A child turns a toy's wings by hand through a 4.8 mm cross axle with 1.85 mm arms, and this part passes the finger's push to it. A clutch further on slips at 70 N mm, which at most 10 N of finger force should reach; the axle can see 120 N mm. The finger holds a separate grip that spins on a 4.7 mm pin, parallel to the axle, whose 5.9 x 0.8 mm head must not stand out behind. From the bearing's face, the axle ends at 4.0 mm and the grip begins at 4.2. Keep within 20 mm of the axis. It shows, and should look gold; 50,000 are made a year.

To reach 70 N mm with 10 N, the grip must be at least 7 mm out. I put it at 8, one pitch, which takes 8.8 N.

The part is a disc of 24.4 mm diameter and 3.8 mm thickness, which leaves 0.2 mm to the bearing and to the grip. Six holes of 4.9 mm lie on the 8 mm radius, and the grip fits any of them. Each has a recess of 6.1 x 0.95 mm on both faces, so the pin's head sinks in either way round.

The cross hole grips the axle's tips over about 3 mm of the disc's 3.8; a 0.25 mm lead-in and the axle's 0.6 mm end chamfer take the rest. At 120 N mm its flanks carry only about 5 MPa, so ABS is enough, and it takes gold paint. The seats are masked to keep their fit. All holes run one way, so a plain two-part injection mould makes it. The tight cross hole makes it a firm push for a bare hand.

CAD program (CadQuery, mm):

```python
"""Hand wheel. The axle runs along z; z = 0 is the middle of the disc, 2.1 mm out from the bearing's face."""

import cadquery as cq

PITCH = 8
PLAY = 0.1  # off each face, so that neighbours never bind
THIN = PITCH / 2 - 2 * PLAY
HOLE, RECESS, RECESS_DEEP = 4.9, 6.1, 0.95
AXLE, ARM = 4.8, 1.85  # the standard cross axle
GRIP = 0.05  # interference of pins, axles, bars and studs
RELIEF = 0.05
CRANK_THROW = 8


def turned(*profile):
    """A round feature about z, from its (radius, z) profile."""
    return cq.Workplane("XZ").polyline(profile).close().revolve(360, (0, 0, 0), (0, 1, 0))


def cross_socket(thick, d=AXLE - GRIP):
    """Its ends grip the tips of an axle's arms; the flanks are clear, and only carry the torque."""
    return (
        cq.Workplane("XY")
        .box(AXLE + 1, ARM + RELIEF, thick)
        .union(cq.Workplane("XY").box(ARM + RELIEF, AXLE + 1, thick))
        .intersect(cq.Workplane("XY").cylinder(thick, d / 2))
    )


def pin_hole(thick):
    """The round hole, with a recess at each end for a pin's collar or barb."""
    r, mouth, face, seat = HOLE / 2, RECESS / 2, thick / 2 + PLAY, thick / 2 - RECESS_DEEP
    return turned((0, -face), (mouth + 0.02, -face), (mouth - 0.02, -seat), (r, -seat), (r, seat), (mouth - 0.02, seat), (mouth + 0.02, face), (0, face))


def cross_hole(thick, lead=0.25):
    face = thick / 2
    lead_in = turned((0, face + 0.3), (2.75, face + 0.3), (2.55, face - lead), (0, face - lead))
    return cross_socket(thick).union(lead_in).union(lead_in.mirror("XY"))


pin = pin_hole(THIN).val()
pins = cq.Workplane("XY").polarArray(CRANK_THROW, 0, 360, 6).eachpoint(lambda loc: pin.moved(loc))

result = (
    cq.Workplane("XY")
    .cylinder(THIN, (2 * CRANK_THROW + PITCH + 0.4) / 2)
    .edges("%CIRCLE")
    .chamfer(0.2)
    .cut(pins)
    .cut(cross_hole(THIN))
)
```
